- Holds a propeller motor and its speed controller on an arm. 360 a year.
- Datum: the arm's axis (X, outward) crosses the motor's axis (Z, up).
- Arm: 25 mm tube ending at x = -28. A clamp half, 13 x 38 mm and centred at x = -34, comes from above. Its joint face is at z = 0.5, and four M3 screws at x = -34 ±3.4, y = ±16 reach down to z = -8.
- Motor: 44 mm foot at z = -5, four M3 threads 4 mm deep on a 25 mm circle at 45 degrees, 10 mm centre relief, four 8 mm air holes on a 32 mm circle at 0 and 90 degrees.
- Speed controller: hangs at z = -15 by M3 screws at x = 6, y = ±30.
- Enclosure: 5.7 mm spigots at radius 35, at 0, 115 and 245 degrees. Its posts meet the part at z = -5 and from below.
- Leads pass from tube to controller. Cooling air comes from below.
- Load: 27 N upward, 0.75 N·m about Z.

The motor hangs beyond the end of the tube, so stiffness between clamp and motor matters most. I mill the plate from 6061-T6 in one piece with the lower half of the clamp, which leaves no joint between them.

The plate is 3 mm thick under the motor. Two ribs, 5.5 mm wide, run from the saddle to beside the motor's screws and make the section 10 mm deep. There the lift gives only about 4 MPa, but without the ribs the same two strips would be 37 times softer. Between them an opening of 9.5 x 27 mm lets the leads down to the controller.

The clamp screws stand close to the tube in deep lugs, so that tightening them does not curl the halves. Their threads are blind and 9 mm deep. The motor's air holes go on through the plate. Narrow fingers reach the enclosure's spigots, and two 8 mm bosses hold the controller 7 mm below the plate so that air can pass.

The part in CadQuery (millimetres):

```python
"""Motor plate. In one piece with the lower half of the tube's clamp; the tube's axis is X, the motor's Z."""

from math import cos, hypot, radians, sin
import cadquery as cq

M3 = 3
M3_CORE = 2.5
M3_CLEAR = 3.4
TUBE_D = 25
CLAMP_X = -34
CLAMP_L = 13
CLAMP_W = 38
CLAMP_GAP = 1
CLAMP_SCREWS, CLAMP_THREAD, CLAMP_DRILL = (6.8, 32), 9, 11.5  # the screws stand close to the tube in deep lugs, so that the halves don't curl and pinch it
WING_Z, MOUNT_T, MOUNT_R, FORK_GAP, FORK_ROOT, RELIEF_D, SINK_D, FINGER_W, BOSS_D, MOUNT_FILLET = 5, 3, 22, 27, -18, 10, 6.72, 10, 8, 4.2
RIB_Z, RIB_END, RIB_FILLET, BOSS_THREAD = -15, -9, 3.2, 6  # two ribs run from the tube's saddle to beside the motor's screws
AIR_D, AIR_R = 8, 16  # the motor's four air holes go on through its plate
MOTOR_PCD = 25
ESC_X = 6
ESC_SCREWS = 60
MOUNT_Z = -WING_Z - MOUNT_T
POD_D = 98
POST_R = 35
POST_ANGLES = (0, 115, 245)
SPIGOT_HOLE = 6


def grid(x, y):
    """The corners of a pattern x by y; two points if one of them is 0."""
    return sorted({(i * x / 2, j * y / 2) for i in (-1, 1) for j in (-1, 1)})


def polar(r, angles):
    return [(r * cos(radians(a)), r * sin(radians(a))) for a in angles]


def shifted(points, by):
    return [(x + by[0], y + by[1]) for x, y in points]


MOTOR_HOLES = polar(MOTOR_PCD / 2, (45, 135, 225, 315))
POSTS = polar(POST_R, POST_ANGLES)
AIR_HOLES = polar(AIR_R, (0, 90, 180, 270))
CLAMP_HOLES, ESC_HOLES = shifted(grid(*CLAMP_SCREWS), (CLAMP_X, 0)), shifted(grid(0, ESC_SCREWS), (ESC_X, 0))
SADDLE_BACK, SADDLE_FRONT = CLAMP_X - CLAMP_L / 2, CLAMP_X + CLAMP_L / 2


def slab(end, bottom, top):
    """A block as wide as the clamp, from the saddle's rounded back to x = end."""
    return (
        cq.Workplane("XY", origin=(SADDLE_BACK, 0, bottom))
        .box(end - SADDLE_BACK, CLAMP_W, top - bottom, centered=(False, True, False))
        .edges("|Z and <X")
        .fillet(1)
    )


def motor_plate():
    """Round the motor's foot, back to the saddle, with fingers for the pod's posts and the speed controller."""
    top = -CLAMP_GAP / 2
    height = top - MOUNT_Z
    return (
        cq.Workplane("XY", origin=(0, 0, MOUNT_Z))
        .circle(MOUNT_R)
        .extrude(height)
        .union(slab(ESC_X, MOUNT_Z, top))
        .moveTo(POST_R / 2, 0)
        .slot2D(POST_R + FINGER_W, FINGER_W)
        .extrude(height)
        .moveTo(POSTS[1][0], 0)
        .slot2D(2 * POSTS[1][1] + FINGER_W, FINGER_W, 90)
        .extrude(height)
        .moveTo(ESC_X, 0)
        .rect(BOSS_D, ESC_SCREWS)
        .extrude(height)
        .pushPoints(ESC_HOLES)
        .circle(BOSS_D / 2)
        .extrude(height)
        # the inner corners, at the fingers' roots
        .edges("|Z")
        .filter(lambda e: hypot(e.Center().x, e.Center().y) < 28)
        .fillet(MOUNT_FILLET)
    )


def fork(end, top):
    """The room between the ribs, from the saddle to x = end."""
    return (
        cq.Workplane("XY", origin=(SADDLE_FRONT, 0, RIB_Z))
        .box(end - SADDLE_FRONT, FORK_GAP, top - RIB_Z, centered=(False, True, False))
        .edges("|Z")
        .fillet(RIB_FILLET)
    )


# What stands out under the plate: the saddle, its two ribs and the speed controller's bosses.
ribs = slab(RIB_END, RIB_Z, MOUNT_Z).cut(fork(0, MOUNT_Z))
bosses = (
    cq.Workplane("XY", origin=(0, 0, MOUNT_Z))
    .pushPoints(ESC_HOLES)
    .circle(BOSS_D / 2)
    .extrude(RIB_Z - MOUNT_Z)
)

pod = cq.Workplane("XY", origin=(SADDLE_FRONT, 0, -WING_Z)).box(
    POD_D, POD_D, WING_Z, centered=(False, True, False)
)
tube = (
    cq.Workplane("YZ", origin=(SADDLE_BACK, 0, 0))
    .circle(TUBE_D / 2)
    .extrude(CLAMP_L + RIB_FILLET)
)

clamp_face = cq.Workplane("XY", origin=(0, 0, -CLAMP_GAP / 2))
boss_face = cq.Workplane(cq.Plane((0, 0, RIB_Z), (1, 0, 0), (0, 0, -1)))
motor_face = cq.Workplane(cq.Plane((0, 0, MOUNT_Z), (1, 0, 0), (0, 0, -1)))

result = (
    motor_plate()
    .cut(pod)
    .union(ribs, clean=False)
    .union(bosses, clean=False)
    .cut(fork(FORK_ROOT, 0), clean=False)
    .cut(tube, clean=False)
    .copyWorkplane(clamp_face)
    .pushPoints([(0, 0)])
    .hole(RELIEF_D, clean=False)
    .pushPoints(AIR_HOLES)
    .hole(AIR_D, clean=False)
    .pushPoints(POSTS)
    .hole(SPIGOT_HOLE, clean=False)
    .pushPoints(CLAMP_HOLES)
    .cboreHole(M3_CORE, M3, CLAMP_THREAD, CLAMP_DRILL, clean=False)
    .copyWorkplane(boss_face)
    .pushPoints(ESC_HOLES)
    .cboreHole(M3_CORE, M3, BOSS_THREAD, clean=False)
    .copyWorkplane(motor_face)
    .pushPoints(MOTOR_HOLES)
    .cskHole(M3_CLEAR, SINK_D, 90, clean=False)
)
```
